Inside the welded head of a lifting arm, a cross wall must shut off the lift screw's oily bay and carry two limit switches and two rubber-like end buffers; 200 are needed a year. Measured from the floor plate's top and the centreline, the side walls' inner faces are at ±124 mm, the switches (M12 × 1 necks) at −64 mm, 150 high and +64 mm, 205 high, the buffers (40 mm across, M10 studs) at ±100 mm, 355 high, and a motor cable's M20 × 1.5 gland at −88 mm, 45 high. A linkage 136 mm wide is lowered in from above and swings through the middle, never lower than 245 mm, and each buffer can be hit with 4.2 kN.

The wall closes the bay below and leaves the middle open above, so it becomes a U-shaped plate. I laser-cut it from 12 mm S355, which welds to the floor and side walls and is thick enough to tap for every fitting.

It is 248 mm wide, to meet both walls. The notch is 164 mm wide, 14 mm clear of the linkage on each side, and starts at 240 mm, 5 mm under its lowest sweep. It is open at the top, so that the linkage can be lowered in. Its lower corners have a 15 mm radius.

Two ears, 42 mm wide, remain for the buffers. They rise to 385 mm, 10 mm above the buffers' rims. A buffer's centre is 24 mm from the welded side edge: spread at 45° from the stud, the load reaches 48 mm of that edge's height, and 4.2 kN × 24 mm on 48 mm, 12 mm thick, gives 88 MPa, a quarter of the steel's yield strength.

CAD program (build123d, mm):

```python
"""Partition, drawn lying flat: X runs across from the centreline, Y up from the floor plate's top."""

from build123d import *

AXLE_H = 355
PLATE_T, WALL_Y = 12, 124  # WALL_Y: inner face of a side wall
WALL_H = 552
NOTCH_HALF = 82
NOTCH_R = 15
PARTITION_NOTCH_H, PARTITION_H = 240, 385
REAR_BUFFER_Y = 100
CABLE_H = 45
CABLE_Y = -88
POWER_GLAND_M = 20
CARRIER_Y = 116
SWITCH_HS = (150, 205)
LINK_Y = (CARRIER_Y + PLATE_T) / 2  # each switch's distance from the centreline
SWITCH_HOLES = list(zip((-LINK_Y, LINK_Y), SWITCH_HS))


def holes(points, d):
    """Through holes in the sketch that is open."""
    with Locations(*points):
        Circle(d / 2, mode=Mode.SUBTRACT)


def notch(bottom):
    """The opening in a cross wall that the links swing through."""
    with Locations((0, bottom)):
        RectangleRounded(2 * NOTCH_HALF, WALL_H, NOTCH_R, align=(Align.CENTER, Align.MIN), mode=Mode.SUBTRACT)


with BuildPart() as wall:
    with BuildSketch():
        Rectangle(2 * WALL_Y, PARTITION_H, align=(Align.CENTER, Align.MIN))
        notch(PARTITION_NOTCH_H)
        holes(SWITCH_HOLES, 12)
        holes([(s * REAR_BUFFER_Y, AXLE_H) for s in (1, -1)], 10)
        holes([(CABLE_Y, CABLE_H)], POWER_GLAND_M)
    extrude(amount=PLATE_T)

result = wall.part
```
